A 40 mm server fan has two rotors on one axis, turning opposite ways. This is the second one's impeller, which takes the swirl out of the air and blows it away from its motor. The first has five blades, and seven vanes stand between them.

Measure from the underside of the motor's base, z=0, toward the exhaust face at z=21. The duct's radius is 18.87 mm at z=5 and at least 19 mm at z=19. A steel cup carries the impeller: 22.8 mm outside, from z=6.4 to a closed end at z=18.2, 0.6 mm thick, corner radius 2.1 mm, with five 1.4 mm holes at radius 7 mm from -21°. A 6 mm rivet head stands on it to z=18.8. Coils below reach z=16.8.

Speed is 14,000 rpm, anticlockwise from the exhaust; torque at most 6 mN·m; air up to 55 °C, V-0. Putty must fit on the outer face. We build 500,000 yearly.

Four blades share no factor with the first rotor's five or the seven vanes, so they never all meet a vane or blade at once. They are 14.3 mm long along the axis and wrap 62° of the 90° between them. Nothing overlaps, and PBT-GF30 V0 can be moulded in two halves. The hub is filled out under each blade for the same reason.

At the tip the wrap is 20 mm round for 14.3 mm along, about 54° from the axis. The tip radius of 18.5 mm leaves 0.37 mm to the duct at its narrowest.

The cap is flat and ends at z=20, 1 mm inside the exhaust face. A hollow under its middle clears the rivet head by 0.2 mm. Eight slots, 4 x 1.6 mm and 0.9 mm deep, take putty at a radius of 9.2 mm.

Five ribs, each gripping by 0.04 mm, centre the hub on the cup. Five heat-staked studs hold it there and carry the torque. The model shows them staked, with 2.6 mm heads. The mould makes them plain, 1.25 mm thick and 2.5 mm long, so that they leave it and pass the cup's 1.4 mm holes.

The model, in CadQuery:

```python
"""Outlet impeller, with its studs as staked, not as moulded."""

import cadquery as cq
from math import cos, radians, sin, sqrt, tan

DRAFT = 0.6
SLOPE = tan(radians(DRAFT))
PLAY = 0.05
CUP_D = 22.8
CUP_T = 0.6
CUP_R = 1.5
CUP_TOP = 18.2
CUP_UNDER = CUP_TOP - CUP_T
HUB_R = 12.4
HUB_Z = 5.2
TIP_R, KINK_R, ROOT_R, ROOT_DROP = 18.5, 12, 8, 4.8
POCKETS = 5
POCKET_R = 7
POCKET_ANGLE = -21
HUB_RIB_W, HUB_RIB_L, HUB_GRIP = 1.5, 2.8, 0.04  # five ribs centre the hub on the cup
STUD_D, STUD_HEAD_D, STUD_HEAD_T = 1.4, 2.6, 0.4  # five studs are heat-staked inside the cup
RECESS = 0.9
CAP_TOP, CAP_EDGE, CAP_SEAT_R, PUTTY_R, PUTTY_SLOT = 20, 1.5, 6, 9.2, (4, 1.6)  # outlet hub
SHADOW_R, SHADOW_SLOPE = HUB_R + 0.05, tan(radians(1.5))  # the hub under each blade tapers toward its rim
BLADES, BLADE_TOP, WRAP, CAMBER, OFFSET, EDGE, THICK = 4, 19.5, 62, -0.15, 2, 1.1, 1.8


def spun(*points):
    """A body of revolution from (r, z) points."""
    return cq.Workplane("XZ").polyline(points).close().revolve(360, (0, 0, 0), (0, 1, 0))


def blade(shadow=False):
    """One blade, overlong at both ends; or its shadow, the room between it and the hub's rim."""
    steps = 8
    sections = []
    for s in (k / steps for k in range(steps + 1)):
        turn, t = WRAP * (s + CAMBER * s * (1 - s)), EDGE + (THICK - EDGE) * sqrt(4 * s * (1 - s))
        if shadow:
            a, b = (turn, OFFSET - EDGE / 2), (-4 * s, OFFSET)
        else:
            a, b = (turn, OFFSET - (EDGE + t) / 2), (turn, OFFSET - (EDGE - t) / 2)
        z = BLADE_TOP + s * (HUB_Z - BLADE_TOP)
        corners = [
            cq.Vector(
                x * cos(radians(angle)) + y * sin(radians(angle)),
                x * sin(radians(angle)) - y * cos(radians(angle)),
                z,
            )
            for x, (angle, y) in ((6, b), (26, b), (26, a), (6, a))
        ]
        sections.append(cq.Wire.makePolygon(corners, close=True))
    return cq.Workplane(obj=cq.Solid.makeLoft(sections))


def blade_ring(r, slope=0):
    """What the blades sweep out to r; the top edge is level as far in as the hub, and slopes down inside it."""
    return spun(
        (ROOT_R, HUB_Z),
        (r, HUB_Z),
        (r + (BLADE_TOP - HUB_Z) * slope, BLADE_TOP),
        (KINK_R, BLADE_TOP),
        (ROOT_R, BLADE_TOP - ROOT_DROP),
    )


def all_round(part):
    """The part once for each blade."""
    shape = part.val()
    return cq.Workplane("XY").polarArray(0, 0, 360, BLADES).eachpoint(lambda loc: shape.moved(loc))


def hub_room(top):
    """The seat for the rotor cup, up to top, less its ribs and studs."""
    r, grip, shoulder = CUP_D / 2 + PLAY, CUP_D / 2 - HUB_GRIP, CUP_UNDER - CUP_R
    room = spun(
        (0, HUB_Z),
        (r + (CUP_TOP - CUP_R - HUB_Z) * SLOPE, HUB_Z),
        (r + (CUP_TOP - CUP_R - top) * SLOPE, top),
        (0, top),
    )
    low = shoulder - HUB_RIB_L
    ribs = (
        cq.Workplane("XY", origin=(0, 0, low))
        .polarArray(CUP_D / 2, POCKET_ANGLE + 180 / POCKETS, 360, POCKETS)
        .rect(1, HUB_RIB_W)
        .extrude(top - low, taper=-1)
        .cut(spun((0, low), (grip, low), (grip, shoulder), (grip - (top - shoulder) * SLOPE, top), (0, top)))
    )
    room = room.cut(ribs)
    for d, z, length in ((STUD_D, CUP_TOP, CUP_T), (STUD_HEAD_D, CUP_UNDER, STUD_HEAD_T)):
        room = room.cut(
            cq.Workplane("XY", origin=(0, 0, z))
            .polarArray(POCKET_R, POCKET_ANGLE, 360, POCKETS)
            .circle(d / 2)
            .extrude(-length)
        )
    return room


def hub(top):
    return spun((0, HUB_Z), (HUB_R, HUB_Z), (HUB_R - (top - HUB_Z) * SLOPE, top), (0, top))


def bladed(hub_body, room):
    """Blades on a hub. The hub is filled out under each blade, so that it leaves the mould."""
    return (
        hub_body
        .union(all_round(blade(shadow=True).intersect(blade_ring(SHADOW_R, SHADOW_SLOPE))))
        .union(all_round(blade().intersect(blade_ring(TIP_R))))
        .cut(room)
    )


def outlet_hub_room():
    return hub_room(CUP_TOP).union(
        spun((0, CUP_TOP), (CAP_SEAT_R, CUP_TOP), (CAP_SEAT_R - 1, CAP_TOP - 1), (0, CAP_TOP - 1))
    )


cap = hub(CAP_TOP).faces(">Z").edges().fillet(CAP_EDGE)
body = bladed(cap, outlet_hub_room())
putty_slots = (  # for balancing putty
    cq.Workplane("XY", origin=(0, 0, CAP_TOP))
    .polarArray(PUTTY_R, 0, 360, 2 * BLADES)
    .slot2D(*PUTTY_SLOT, 90)
    .extrude(-RECESS)
)

result = body.cut(putty_slots)
```
